A sliding balance weight on a pool cleaner needs a track above the tubes. Coordinates are s along the tubes and t square to them, from the foot's centre.

**Ends.** Two clips take the track: one with its mouth at s = 157.5, t = 73, entered toward −s, and one at s = 554, t = 71, entered toward +s. Each has three 2.5 mm arches at 10 mm pitch. The first two stand round a slot that is 17.8 × 5.3 mm at the mouth and narrows to 17.4 × 4.9 mm; the third closes it, 20 mm in. The first arch is the one to catch behind. Both clips are already fixed when the track goes in.

**On the way.** The upper tube's top is at t = 64.5. Up to s = 193 the track must stay between t = 68 and 84, and within 20 mm of width.

**The weight.** It is 42 mm high and 86 mm long, has a slot 17.6 × 7 mm, and needs at least 150 mm of straight travel. It weighs 0.8 N, and foam pads grip the track.

Sun and chlorinated water; 50,000 a year.

Since both clips are fixed, the track has to shorten while it goes in. That calls for a flexible strap: HDPE stabilised against sunlight and chlorine, 17 × 4.5 mm. Fitted into the first clip, it is bowed by hand until its other tongue clears the second. About 40 mm of extra bow gives the 20 mm needed. Since both tongues must lie in line with their clips, the surface strain is some 1.1 %, still far below HDPE's yield at about 10 %.

The straight run lies at t = 91. The weight reaches 21 mm below that, which leaves 5.5 mm to the tube. Gentle bends lead down to both clips. The straight is 219 mm long and the weight's slot 80 mm, and the slot's play lets the weight run 12 and 15 mm into the bends before it stops: 166 mm of travel.

Each tongue is 19.7 mm long and carries a 1.1 mm barb, which clicks behind the first arch. The barb stands on a 1.5 mm bridge over a window, so the bridge gives and not the whole strap. A small pad opposite takes up play in the arch.

The strap is injection moulded on edge in its bowed shape. The windows and barbs then draw without slides.

The part in build123d (millimetres):

```python
"""Upper strap."""

import math
from build123d import *

WALL = 2.5
DRAFT = 1
FINE_DRAFT = 0.6
MID_T = 23
ARCH_PITCH = 10
BODY_CLIP = (157.5, 73)
TEE_CLIP_Z, TEE_CLIP_X = 6, 48
STRAP_THICK = 4.5
TONGUE = 2 * ARCH_PITCH - 0.3
BARB = 1.1
CATCH = WALL + 0.1
TONGUE_WINDOW = 1.5
FIXED_BARBS = [(CATCH, 1, 4.5)]  # place of the catching face, length of the crest, length of the nose
TEE_S = 548
UPPER_STRAP_WIDTH, RUN_T = 17, 91
UPPER_STRAP = [(180, BODY_CLIP[1], 90), (228, RUN_T, 60), (474, RUN_T, 90), (528, MID_T + TEE_CLIP_X, 90)]


def tan(degrees):
    return math.tan(math.radians(degrees))


def outline(corners, plane=Plane.XY):
    """A closed sketch through corners (x, y) or (x, y, radius)."""
    anticlockwise = sum(a[0] * b[1] - a[1] * b[0] for a, b in zip(corners, [*corners[1:], corners[0]])) > 0
    with BuildSketch(plane) as sketch:
        Polygon(*[c[:2] for c in corners[::1 if anticlockwise else -1]], align=None)
        for x, y, radius in (c for c in corners if len(c) == 3):
            fillet(sketch.vertices().sort_by_distance((x, y, 0))[0], radius)
    return sketch.sketch


def mirrored(half):
    """Corners on the +y side, followed by their images on the other."""
    return [*half, *[(x, -y, *radius) for x, y, *radius in reversed(half)]]


def drafted(sketch, half, angle=FINE_DRAFT):
    """A sketch drawn out to both sides, narrowing away from its plane."""
    with BuildPart() as part:
        extrude(sketch, half, both=True, taper=angle)
    return part.part


def waisted(sketch, half, angle=FINE_DRAFT):
    """An opening through a piece that widens to both sides of the sketch's plane, to the sketch's size."""
    way = sketch.faces()[0].normal_at()
    with BuildPart() as part:
        for side in (1, -1):
            extrude(sketch.moved(Location(way * half * side)), -half * side, taper=angle)
    return part.part


def clip_plane(s, t, inward, outward):
    """A clip's mouth in (s, t): x points the way the strap goes in, y away from the tubes."""
    return Plane((s, t, 0), x_dir=(inward, 0, 0), z_dir=(0, 0, inward * outward))


UPPER_ENDS = [clip_plane(*BODY_CLIP, -1, 1), clip_plane(TEE_S + TEE_CLIP_Z, MID_T + TEE_CLIP_X, 1, 1)]


def strap_line(corners, ends, past):
    """A strap's centre line in (s, t), which runs past the mouths of its clips."""
    first, last = (end.origin + end.x_dir * past for end in ends)
    with BuildLine() as line:
        FilletPolyline(first, *[c[:2] for c in corners], last, radius=[c[2] for c in corners])
    return line.wire()


def strap(corners, ends, width, last_barbs=FIXED_BARBS):
    """A flat strap with a tongue at each end, whose barbs stand on a springy bridge over a window."""
    line = strap_line(corners, ends, TONGUE + 1)
    half, face = width / 2, STRAP_THICK / 2
    edge = face - half * tan(DRAFT)
    section = [(face, 0), (edge, half, 1.2), (-edge, half, 1.2), (-face, 0), (-edge, -half, 1.2), (edge, -half, 1.2)]
    with BuildPart() as part:
        sweep(outline(section, Plane(ends[0].origin + ends[0].x_dir * (TONGUE + 1), x_dir=(0, 1, 0), z_dir=(1, 0, 0))), line)
        for end, barbs in zip(ends, (FIXED_BARBS, last_barbs)):
            for x, crest, nose in barbs:
                tip = x + crest + nose
                add(drafted(outline([(x, face - 1), (tip, face - 1), (tip, face - 0.2), (x + crest, face + BARB), (x, face + BARB)], end), half - 1.5))
            # A pad opposite takes up 0.2 mm of the play in the first arch
            start = barbs[-1][0] - CATCH - 1
            add(drafted(outline([(start, 1 - face), (CATCH + 3, 1 - face), (CATCH + 3, 0.2 - face), (CATCH, -face - 0.2), (start, -face - 0.2)], end), half - 1.5))
            window = [(start - 4, TONGUE_WINDOW / 2, 0.6), (TONGUE - 3.2, TONGUE_WINDOW / 2, 0.6)]
            lead_in = [(TONGUE, face - 1), (TONGUE - 3, face + 1), (TONGUE + 3, face + 1)]
            for opening in (window, lead_in):
                add(waisted(outline(mirrored(opening), end), half + 0.5), mode=Mode.SUBTRACT)
    return part.part


with BuildPart() as part:
    add(strap(UPPER_STRAP, UPPER_ENDS, UPPER_STRAP_WIDTH))

result = part.part
```
